End piece of a robot's carbon rod; it holds a plastic cup on a ball. Two rods side by side are drawn together by springs. 1,200 a year, exposed, moving fast.

Datum: the ball's centre; z along the rod, x toward the ball's stud.
- Cup liner: 19 across from x 2 to -6.5, then 13 across to -9.5. It wears and must be pushed out from behind.
- Stud: neck 7, widening to an 11 mm hexagon that starts 17 from the centre; the rod swings 35° to each side.
- Tube: 16 outside, 13 inside, its end at z 41, glued.
- Spring pin: along y at z 34, 6 mm press seat, with an 8 mm collar that stops 8.5 from the rod's axis. A 13 mm roller at each end runs beside the socket.
- Loads: 1,100 N along the rod, 140 N from the springs.

Moving mass counts, so it is 6061, turned from both ends, with the cup's side milled after. The head is 27 round the liner, which leaves 4 of wall at the ball's centre and 2.0 at the corners of the liner's two steps, and blends into a 22 sleeve.

The sleeve ends at z 67, so the tube is held over 26 mm: π × 16 × 26 = 1,300 mm², under 1 MPa at 1,100 N. The bore is 16.2 for the glue. A 3 mm vent leads from it into the pin's hole, which stays open until the pin goes in, so trapped air can't push the tube back.

The face lies at x 2, and a scoop of radius 14 beyond it clears the stud as the rod swings. A 3 mm hole behind the liner takes a punch. The pin's hole is reamed 6 H7 from an 8.5 recess, 2.5 deep, whose floor stops the collar.

The part in OpenSCAD (millimetres):

```openscad
/*
Socket. The ball's centre is the origin, the rod runs along z, and the cup opens toward +x.

A rod is glued in a jig that holds both sockets by their faces and liners' bores, which sets its length and clocks them.
*/

$fn = 96;
eps = 0.01;

LEAD_IN = 0.5;
SOCKET_D = 27;
SLEEVE_D = 22;
SOCKET_L = 67;
SOCKET_FACE = 2;
SOCKET_BLEND = 8;
SLEEVE_BEVEL = 1.5;
SCOOP_FROM = 12;
SCOOP_R = 14;
EJECT_D = 3;
LINER_D = 19;
LINER_DEEP = 6.5;
LINER_STEP_D = 13;
LINER_STEP_DEEP = 9.5;
TUBE_D = 16;
TUBE_FROM = 41;
GLUE_GAP = 0.2;
VENT_D = 3;
VENT_DEPTH = 6;  // from the seat into the cross hole, open until the pin goes in
PIN_AT = 34;
PIN_HOLE = 6;
PIN_BEVEL = 0.3;
PIN_RECESS_D = 8.5;
PIN_RECESS = 2.5;  // the collar stops on its floor, under a roller

// Points along an arc, without its first.
function arc(centre, r, from, to, steps) =
    [for (i = [1:steps]) let (a = from + (to - from) * i / steps) centre + r * [cos(a), sin(a)]];

// A hole down from z = 0, with a lead-in.
module drilled(d, depth, lead = 0) {
    translate([0, 0, -depth])
        cylinder(h = depth + eps, d = d);
    if (lead > 0)
        translate([0, 0, -lead])
            cylinder(h = lead + eps, r1 = d / 2, r2 = d / 2 + lead + eps);
}

// Half of the socket's outside, as (radius, along the rod) from the ball's centre.
module socket_profile() {
    head = SOCKET_D / 2;
    sleeve = SLEEVE_D / 2;
    blend_x = sleeve + SOCKET_BLEND;
    blend_z = sqrt(pow(head + SOCKET_BLEND, 2) - pow(blend_x, 2));
    neck = atan2(blend_z, blend_x);  // where the ball meets the blend
    polygon(concat(
        [[0, -head]],
        arc([0, 0], head, -90, neck, 48),
        arc([blend_x, blend_z], SOCKET_BLEND, 180 + neck, 180, 12),
        [
            [sleeve, SOCKET_L - SLEEVE_BEVEL],
            [sleeve - SLEEVE_BEVEL, SOCKET_L],
            [0, SOCKET_L]
        ]
    ));
}

difference() {
    rotate_extrude()
        socket_profile();

    // the face, and the scoop that clears the stud
    rotate([90, 0, 0])
        linear_extrude(2 * SOCKET_D, center = true)
            hull()
                for (z = [SCOOP_FROM - 2 * SOCKET_D, SCOOP_FROM])
                    translate([SOCKET_FACE + SCOOP_R, z])
                        circle(SCOOP_R);

    translate([SOCKET_FACE, 0, 0])
        rotate([0, 90, 0]) {
            drilled(LINER_D, SOCKET_FACE + LINER_DEEP, LEAD_IN);
            drilled(LINER_STEP_D, SOCKET_FACE + LINER_STEP_DEEP);
            drilled(EJECT_D, SOCKET_D);
        }

    translate([0, 0, SOCKET_L])
        drilled(TUBE_D + GLUE_GAP, SOCKET_L - TUBE_FROM, LEAD_IN);
    translate([0, 0, TUBE_FROM])
        drilled(VENT_D, VENT_DEPTH);

    translate([0, -SLEEVE_D / 2, PIN_AT])
        rotate([90, 0, 0]) {
            drilled(PIN_RECESS_D, PIN_RECESS);
            translate([0, 0, -PIN_RECESS])
                drilled(PIN_HOLE, SLEEVE_D, PIN_BEVEL);
        }
}
```
